Wires come up the centre of a robot joint and twist as it turns. Just above the circuit board they must be held on the axis, so that the twist never reaches their plugs.

Your part spans two M3 pillars, 46 mm either side of the axis, and holds a slit rubber grommet on the axis. The grommet is made for a 6 mm hole in 1.5 mm sheet, and its lips are 9 mm across. The wires already have their plugs on when the grommet goes in, so they can't be threaded through a closed hole. The part goes in through a 101 mm round mouth. Allow for a 5 N tug along the wires. 6,000 a year.

The grommet asks for 1.5 mm sheet, and everything else fits in one flat blank, so at 6,000 a year it is stamped from 5052-H32 in one piece.

The eye is a 6 mm hole with a 4.2 mm wide opening to one side. Wires slip in sideways, and the grommet, pressed in after them, is wider than the opening and stays put. Round the eye the bar widens to 14 mm, which backs the grommet's lips.

The arms are 7.8 mm wide, and the bar is 99.8 mm long with round ends, so it passes the 101 mm mouth with 0.6 mm at each end.

The weak place is the 4 mm strip beside the hole. A 5 N tug bends it with 5 × 92 / 4 = 115 N mm; over 1.5 mm³ that is 77 MPa, against a yield of about 190.

The model, in OpenSCAD:

```openscad
// Large cable bridge. Its eye is open to one side for the wires, and the slit grommet is snapped in round them.

$fn = 96;

SHEET = 1.5;
BOARD_HOLE = 3.2;
BRIDGE_WIDTH = 7.8;
BRIDGE_EYE = 14;
BRIDGE_GAP = 0.7;

grommet = 6;
case_pcd = 92;

// (x, y, radius) corners of one arm, from the eye's upper edge round the end.
function bridge_outline() =
    let (x = (case_pcd + BRIDGE_WIDTH) / 2, y = BRIDGE_WIDTH / 2, eye = BRIDGE_EYE / 2,
         upper = [[eye, eye, 3], [2 * eye, y, 3], [x, y, y - 0.1]])
    concat(upper, [for (i = [2:-1:0]) [upper[i][0], -upper[i][1], upper[i][2]]]);

// Points of the arc that rounds corner b between its neighbours a and c.
function corner_arc(a, b, c, r) =
    let (u = (a - b) / norm(a - b),
         v = (c - b) / norm(c - b),
         half = acos(u * v) / 2,
         centre = b + (u + v) / norm(u + v) * r / sin(half),
         first = b + u * r / tan(half) - centre,
         start = atan2(first[1], first[0]),
         turn = sign(cross(v, u)) * (180 - 2 * half),
         steps = ceil($fn * abs(turn) / 360))
    [for (i = [0:steps]) centre + r * [cos(start + turn * i / steps), sin(start + turn * i / steps)]];

module rounded_polygon(corners) {
    n = len(corners);
    points = [for (p = corners) [p[0], p[1]]];
    polygon([
        for (i = [0:n - 1])
            each corner_arc(points[(i + n - 1) % n], points[i], points[(i + 1) % n], corners[i][2])
    ]);
}

corners = [for (side = [1, -1]) for (p = bridge_outline()) [side * p[0], side * p[1], p[2]]];

linear_extrude(SHEET)
    difference() {
        rounded_polygon(corners);
        circle(d = grommet);
        translate([-BRIDGE_GAP * grommet / 2, 0])
            square([BRIDGE_GAP * grommet, BRIDGE_EYE]);
        for (side = [1, -1])
            translate([side * case_pcd / 2, 0])
                circle(d = BOARD_HOLE);
    }
```
